The bottom of a water tank for leak tests carries 3,500 N of water, spread evenly, all year round. Take the middle of the tank's rear outer face as the datum: the side walls' inner faces are at x = ±843 mm, and the front and rear walls' inner faces at y = -585 and -15. Five steel joists, 40 mm wide, support it from below at x = 0, ±410 and ±820. A weld-in outlet with a 50 mm spigot, a 76 mm flange above and a 58 mm elbow below must drain the tank near its left end. All joints must be watertight without seals, and 30 tanks are built a year.

Watertight joints without seals point to a weldable plastic that water doesn't attack, so the floor is polypropylene sheet. It is 1,686 × 570 mm and fits between the four walls, where its edges are welded.

The thickness is 15 mm. Water presses with 3,500 / (1,686 × 570) = 0.0036 N/mm², and the clear span between joists is 370 mm. As a simple strip it bends with 62 N·mm per mm of width, so the stress is 6 × 62 / 15² = 1.7 MPa. That is low on purpose, because polypropylene creeps under a constant load; 10 mm would more than double it.

The outlet hole is 50.2 mm, at x = -765 and y = -380. There the 58 mm elbow passes 6 mm beside the last joist. Outline and hole are routed in one set-up, which suits 30 sheets a year.

CAD program (CadQuery, mm):

```python
"""Tank floor."""

import cadquery as cq

PP = 15
TANK_X = 858
TANK_FRONT = -600
BASIN_X = TANK_X - PP
BASIN_FRONT = TANK_FRONT + PP
WASTE_X, WASTE_Y, WASTE_HOLE = -765, -380, 50.2

floor = (
    cq.Workplane("XY")
    .moveTo(0, (BASIN_FRONT - PP) / 2)
    .rect(2 * BASIN_X, -PP - BASIN_FRONT)
    .moveTo(WASTE_X, WASTE_Y)
    .circle(WASTE_HOLE / 2)
    .extrude(PP)
)

result = floor
```
